A flat lead of three 1.4 mm cores, side by side, leaves a splash-proof servo through a rounded opening of 3.4 x 6.0 mm (corner radius 1.0) in a plastic floor 0.8 mm thick. The part wanted here seals that opening, keeps the lead from kinking at the edge, and holds a sealing compound that is poured round the cores from outside and passes any pull on the lead into this part. It is fitted from inside, where 5.6 x 8.2 mm, with corners rounded to 2 mm, are clear round the opening's centre; outside there are 5.7 mm before the lead must turn. The need is 30,000 a year.

The part has to squeeze through its own opening and then seal in it, which calls for rubber. I use nitrile, pressed in a mould round a core for the lead.

The waist is 0.15 mm larger than the opening on every side, so it stays compressed against the floor's edge. Inside, a flange 5.0 x 7.6 mm and 1.4 thick overlaps the floor by 0.8 all round and takes the pull. Outside, a boot 3.5 mm high tapers by 9 degrees a side, so it bends more easily toward its tip, and leads the waist into the opening.

The boot is hollowed to a well of 1.9 x 4.5 mm, 3.2 deep, which leaves room for compound round the cores. Below the well the passage follows the cores' own outline for 2.5 mm, so that little compound can run through before it sets.

The part in CadQuery (millimetres):

```python
"""Grommet."""

import cadquery as cq

EDGE_R = 0.2
FLOOR = 0.8
CORE_D = 1.4
BOOT_LONG, BOOT_WIDE, BOOT_HIGH, BOOT_TAPER, BOOT_R, BOOT_BOW = 4.1, 7.0, 3.5, 9, 0.9, 0.3
MOUTH_LONG = 1.9
MOUTH_WIDE = 4.5
MOUTH_R = 0.7
WELL_DEEP = 3.2
CORE_WEB = 0.5
WAIST_LONG, WAIST_WIDE, WAIST_R, WAIST_GRIP = 3.4, 6.0, 1.0, 0.15
FLANGE_STEP, FLANGE_THICK = 0.8, 1.4


def level(z):
    return cq.Workplane("XY", origin=(0, 0, z))


def downward(z):
    return cq.Workplane(cq.Plane(origin=(0, 0, z), xDir=(1, 0, 0), normal=(0, 0, -1)))


def rounded_rectangle(long, wide, r):
    return cq.Sketch().rect(long, wide).vertices().fillet(r).reset()


def lead_section(web):
    """The flat lead's three cores, joined over that width."""
    return (
        cq.Sketch()
        .rect(web, 2 * CORE_D)
        .push([(0, k * CORE_D) for k in (-1, 0, 1)])
        .circle(CORE_D / 2)
        .reset()
        .clean()
    )


def make_grommet():
    x, y = BOOT_LONG / 2, BOOT_WIDE / 2
    foot = (
        cq.Sketch()
        .arc((x, -y), (x + BOOT_BOW, 0), (x, y))
        .segment((x, y), (-x, y))
        .arc((-x, y), (-x - BOOT_BOW, 0), (-x, -y))
        .segment((-x, -y), (x, -y))
        .assemble()
        .vertices()
        .fillet(BOOT_R)
        .reset()
    )
    boot = (
        downward(0)
        .placeSketch(foot)
        .extrude(BOOT_HIGH, taper=BOOT_TAPER)
        .faces("<Z")
        .edges()
        .fillet(EDGE_R)
    )
    waist = (
        level(0)
        .placeSketch(
            rounded_rectangle(WAIST_LONG + 2 * WAIST_GRIP, WAIST_WIDE + 2 * WAIST_GRIP, WAIST_R + WAIST_GRIP)
        )
        .extrude(FLOOR)
    )
    flange = (
        level(FLOOR)
        .placeSketch(
            rounded_rectangle(WAIST_LONG + 2 * FLANGE_STEP, WAIST_WIDE + 2 * FLANGE_STEP, WAIST_R + FLANGE_STEP)
        )
        .extrude(FLANGE_THICK)
        .faces(">Z")
        .edges()
        .fillet(EDGE_R)
    )
    lead = (
        level(-BOOT_HIGH)
        .placeSketch(lead_section(CORE_WEB))
        .extrude(BOOT_HIGH + FLOOR + FLANGE_THICK)
    )
    well = (
        level(-BOOT_HIGH)
        .placeSketch(rounded_rectangle(MOUTH_LONG, MOUTH_WIDE, MOUTH_R))
        .extrude(WELL_DEEP)
    )
    return boot.union(waist).union(flange).cut(lead).cut(well)


result = make_grommet()
```
